- Insulating body for the pin of one microinverter lead; a solar panel's plug latches into it.
- Datum: the front face, where the plug's shoulder stops. Depths run back from it.
- Plug: barrel 8.0 x 22.5 mm, with a step of 9.2 x 4.5 mm at its root. An O-ring, 7.5 x 1.3 mm, sits in a 7.5 mm groove round the step, centred at 2.25 mm. Two opposite latch arms, 4 mm wide and 11.5 mm long, lie 6.5 to 8.1 mm from the axis; their barbs stand out 0.6 mm and catch at 6.3 mm.
- Pin: 4 mm, tip at 13.5 mm; its collar, 7.2 x 2.5 mm, begins at 25 mm. A toothed ring behind it bites an 8.9 mm bore.
- Cable end: a 10.6 mm rubber seal from 37 to 41.5 mm, and a nut, M14 x 1.5, 11 mm deep.
- Pull on the lead: 80 N. Up to 60 V.
- Outdoors, -40 to 65 °C, IP67.
- 600,000 a year.

The body insulates live copper outdoors and has to latch at -40 °C, so it is injection moulded in flame-retardant polycarbonate.

The bore is 8.1 x 23 mm with a mouth of 9.7 x 5 mm, to suit the barrel and its step. The mouth squeezes the plug's O-ring from 1.3 to 1.1 mm, or 15%, which keeps water out. The pin's tip lies 13.5 mm inside, out of a finger's reach.

The latch arms pass through two windows in a flange, flared at the front to guide them. The barbs catch behind its 6 mm depth with 0.3 mm of play. They overlap it by 0.5 mm: 40 N / (4 x 0.5 mm) = 20 MPa, where polycarbonate yields near 60. A plug turned crosswise butts on the flange and can't look mated.

At the rear, a 7.14 mm seat presses on the pin's collar, and a 10.2 mm bore squeezes the seal by 0.4 mm. The grip would be over 5 mm thick round the bore, so eight side pockets core it out against sink marks. Alone they would miss the two flats and leave 4.2 mm over the bore there and over 5 mm at the edges; polycarbonate should stay under 4 mm. So each flat has two more pockets, 7 mm wide, 6.4 mm long and 2.5 mm deep, between the others. They leave 4.2 - 2.5 = 1.7 mm over the 8.1 mm bore, and 1.3 mm where the toothed ring bites.

The model, in CadQuery:

```python
"""PV socket. PV male: a sleeve round the pin, and two bridges that the plug's barbs catch behind; arms that miss the windows butt on the flange.

z = 0 is where the nut meets the grip, and z runs forward; the brief's datum, the front face, is at z = 30.5.
"""

import cadquery as cq

PV_D = 18.8
PV_FLATS = 16.5
PV_THREAD = 14
PV_SPIGOT = 11
PV_SEAL = 10.2
SOCKET_BODY, SOCKET_L, SLEEVE_D, MOUTH_D, MOUTH_L, BORE_D, BORE_L, PIN_D = 18, 30.5, 12, 9.7, 5, 8.1, 23, 4  # PV male
ARM_W = 4
CATCH = 6
WINDOW_Y, WINDOW_H, WINDOW_LEAD = 7.05, 2.3, 0.7
COLLAR_D = 7.2
COLLAR_L = 2.5
PIN_SEAT = 5.5
CLIP_BORE = 8.9
PV_SEAL_SEAT = 6.5


def turned(profile):
    """A solid of revolution about z, from (diameter, z) corners."""
    return cq.Workplane("XZ").polyline([(d / 2, z) for d, z in profile]).close().revolve(360, (0, 0, 0), (0, 1, 0))


def pv_body(length, seat):
    """The grip, the threaded spigot, and the bore up to the pin's seat."""
    grip = turned([(0, 0), (PV_D, 0), (PV_D, length - 0.4), (SLEEVE_D - 1, length), (0, length)])
    flats = cq.Workplane("XY").box(PV_FLATS, PV_D, length, centered=(True, True, False))
    spigot = cq.Workplane("XY").circle(PV_THREAD / 2).extrude(-PV_SPIGOT)
    bore = turned([(0, -PV_SPIGOT), (PV_SEAL + 0.2, -PV_SPIGOT), (PV_SEAL, -PV_SEAL_SEAT), (CLIP_BORE + 0.3, -PV_SEAL_SEAT), (CLIP_BORE, seat - COLLAR_L),
                   (COLLAR_D - 0.06, seat - COLLAR_L + 0.5), (COLLAR_D - 0.06, seat), (0, seat)])
    return grip.intersect(flats).union(spigot).cut(bore)


sleeve = cq.Workplane("XY", origin=(0, 0, SOCKET_L)).circle(SLEEVE_D / 2).extrude(-(SOCKET_L - SOCKET_BODY + 1))
bridges = (
    cq.Workplane("XY", origin=(0, 0, SOCKET_L - CATCH))
    .box(ARM_W + 4, PV_D, CATCH, centered=(True, True, False))
    .edges("|Z")
    .fillet(1.5)
)
flange = turned([(0, SOCKET_L - CATCH), (SLEEVE_D, SOCKET_L - CATCH), (PV_FLATS, SOCKET_L - CATCH + 0.5), (PV_FLATS, SOCKET_L), (0, SOCKET_L)])
part = pv_body(SOCKET_BODY, PIN_SEAT).union(sleeve).union(bridges).union(flange)

half = ARM_W / 2 + 0.3
for side in (-1, 1):
    window = (
        cq.Workplane("XZ", origin=(0, side * WINDOW_Y, 0))
        .polyline([(-half, SOCKET_BODY), (half, SOCKET_BODY), (half, SOCKET_L - 2 * WINDOW_LEAD), (half + WINDOW_LEAD, SOCKET_L),
                   (-half - WINDOW_LEAD, SOCKET_L), (-half, SOCKET_L - 2 * WINDOW_LEAD)])
        .close()
        .extrude(WINDOW_H / 2, both=True)
    )
    part = part.cut(window)

floor = SOCKET_L - BORE_L
part = part.cut(
    turned([(0, PIN_SEAT), (PIN_D + 0.1, PIN_SEAT), (PIN_D + 0.1, floor), (BORE_D, floor), (BORE_D + 0.35, SOCKET_L - MOUTH_L), (MOUTH_D, SOCKET_L - MOUTH_L),
            (MOUTH_D, SOCKET_L - 0.5), (MOUTH_D + 0.5, SOCKET_L), (0, SOCKET_L)])
)

pocket = cq.Sketch().rect(6.4, 5.6).vertices().fillet(0.8).reset()
flat_pocket = cq.Sketch().rect(6.4, 7).vertices().fillet(0.8).reset()
for side in (-1, 1):  # pockets that core the grip out
    pockets = (
        cq.Workplane(cq.Plane(origin=(side * 1.5, 0, SOCKET_BODY / 2), xDir=(0, 0, 1), normal=(side, 0, 0)))
        .rarray(8, PV_D - 2, 2, 2)
        .placeSketch(pocket)
        .extrude(PV_D / 2, taper=-1)
    )
    part = part.cut(pockets)
    flat_pockets = (  # 2.5 deep in the flats, between the others
        cq.Workplane(cq.Plane(origin=(side * (PV_FLATS / 2 - 2.5), 0, SOCKET_BODY / 2), xDir=(0, 0, 1), normal=(side, 0, 0)))
        .rarray(8, 1, 2, 1)
        .placeSketch(flat_pocket)
        .extrude(PV_D / 2, taper=-1)
    )
    part = part.cut(flat_pockets)

result = part
```
